This shaft carries a toy robot's drive wheel and also serves as the pivot of a faster gear in the same train.

Positions along it, in mm from its outer end:
- 0 to 5.8: plain bearing, 2.05 bore, in a plastic lid that is fitted last, blind.
- 6.0 to 11.8: a gear of 2.05 bore that must spin freely.
- 11.9 to 15.9: the output gear, 2.98 bore, fixed to the shaft.
- 16.1 to 19.7: greased plastic bearing, 3.15 bore. The shaft is pushed through it with the output gear already on.
- 19.9 to 27.9: the clutch star, 2.98 bore, fixed. It must not stand out beyond its far face.

Loads: 80 N·mm of torque between output gear and star, and 20 N sideways at 23.9. It turns at up to 138 rpm indoors. 120,000 a year, and cheap.

The bores settle the form: 3.0 across where parts are fixed, 1.95 where the fast gear and the lid run. The thin part ends where the output gear begins, and a short cone, 0.95 long, leads into the thick part.

At the wheel, 20 N acts 4.2 outside the bearing: 20 × 4.2 / 2.65 = 32 MPa in bending. The torque adds 80 / 5.3 = 15 MPa in shear. The thin part is bent harder: the lid holds its end with 20 × 4.2 / 19.7 = 4.3 N, which makes 4.3 × 11.9 / 0.73 = 70 MPa at the step. Soft steel yields at about 200 MPa and bears all three.

So it is cut from cold-heading wire and stepped down in the header, which wastes no metal and suits 120,000 a year. Straight knurls under the output gear and the star hold the torque in the plastic. Their crests reach 3.1, so they still pass the 3.15 bearing.

Both ends are chamfered by 0.2 to find their holes. Nickel plating keeps off rust. The shaft is 27.9 long and ends flush with the star.

The part in CadQuery (millimetres):

```python
"""Axle. Its knurls under the output gear and the clutch star, 3.1 over their crests, are drawn plain."""

import cadquery as cq

SKIN = 1.6  # small covers, frames and gear cases
WHEEL_WIDE = 8
PIN_CHAMFER = 0.2
AXLE, AXLE_END, AXLE_CONE = 3, 1.95, 0.95  # it steps down under the second gear; the play there still leaves its teeth a contact ratio over 1
GEAR_LONG = 5.8
END_FLOAT = 0.15
CROWN_X = (-4.7, 3.5)
GEAR_X = [CROWN_X[1] + END_FLOAT + k * (GEAR_LONG + END_FLOAT) / 2 for k in (-1, 0, 1)]  # second, third and output gear
CASE_IN = 12
CASE_OUT = 5.3
AXLE_COLLAR = 0.8
WHEEL_X = CASE_IN + SKIN + AXLE_COLLAR + 0.2 + WHEEL_WIDE / 2
AXLE_X = (-CASE_OUT, WHEEL_X + WHEEL_WIDE / 2)  # it ends flush with the wheel


def axle_profile():
    """Radius and height, from the thin end that the second gear runs on."""
    step, long, thin, thick = GEAR_X[2] - AXLE_X[0], AXLE_X[1] - AXLE_X[0], AXLE_END / 2, AXLE / 2
    return [(0, 0), (thin - PIN_CHAMFER, 0), (thin, PIN_CHAMFER), (thin, step), (thick, step + AXLE_CONE), (thick, long - PIN_CHAMFER), (thick - PIN_CHAMFER, long), (0, long)]


result = cq.Workplane("XZ").polyline(axle_profile()).close().revolve(360, (0, 0), (0, 1))
```
